- One cross member a year, for the front of a subsea vehicle's welded aluminium frame. The rams of its digging tool and cable detector hang from it.
- Datum: the vehicle's centre plane, and the beam's mid-height.
- Ends: two rails, 100 mm high, with inner faces 820 mm to each side.
- Digging rams: one at 500 mm to each side, pushing up or pulling down with 60 kN. They lean up to 20°, with their lower ends ahead, and act 180 mm below mid-height. Their lugs straddle a member 100 mm wide.
- Struts: one, 100 mm square, welded under the beam at 637 mm to each side, holding it both ways.
- Detector ram: lugs at the centre. It pushes fore and aft with 35 kN, 210 mm below mid-height. The same lugs are tied to another beam 270 mm ahead. The two tools don't reach full force together.
- Above: buoyancy blocks, level with the top of the rails.
- Sea pressure of 30 MPa outside.

Bending decides the section. Each digging ram acts 137 mm inboard of its strut and 320 mm inboard of its rail, so 60 kN at a lean of 20° gives 7.7 kN m upright and 6.6 sideways between the rams. A 100 × 100 × 14 mm box has a section modulus of about 113 cm³, which makes that 68 and 58 MPa, or 115 at a rounded corner. The lean also twists the beam outboard of each ram with up to 3.7 kN m, for 18 MPa of shear, which makes 119 in all. The detector ram's couple puts about 27 kN on the middle, for 77 MPa, and half its thrust adds up to 64 sideways, or 129 at a rounded corner. Beside welds 6061-T6 yields at about 115 MPa, so that box is too weak: its stress is 12% over. The beam is therefore a solid bar of 100 × 100 mm, whose 167 cm³ bring the two sums down to 86 and 95 MPa at its square corners, where the twist adds nothing. That bar still needs a load test.

The bar is as high as the rails, so its top stays level under the buoyancy, and it fits the lugs that straddle it.

It is sawn to 1,640 mm, the distance between the rails. Welding closes both ends, and a sealed box with flat walls would be crushed at depth. A box would therefore need 20 mm holes through top and bottom, to let water in below and air out above. At 120 mm from each end, each lower hole would start only 3 mm from a strut, where the strut's weld must run. The solid bar needs no holes; in a box they would have to sit 65 mm from each end. The bar weighs 44 kg, 24 more than the box, and draws heat away from its welds, so it is warmed to about 100 °C before them.

The model, in CadQuery:

```python
"""Ram beam, a solid bar. z runs along it from one end, with the vehicle's centre plane at z = 820; x points up from mid-height."""

import cadquery as cq

SQUARE_W, SQUARE_H = 100, 100  # the rails; the bar has their height and width
SIDE_Y = 870  # plane of the posts and rails
INNER_Y = SIDE_Y - SQUARE_W / 2

# solid: the rails' hollow section would yield beside the welds
result = cq.Workplane("XY").box(SQUARE_W, SQUARE_H, 2 * INNER_Y, centered=(True, True, False))
```
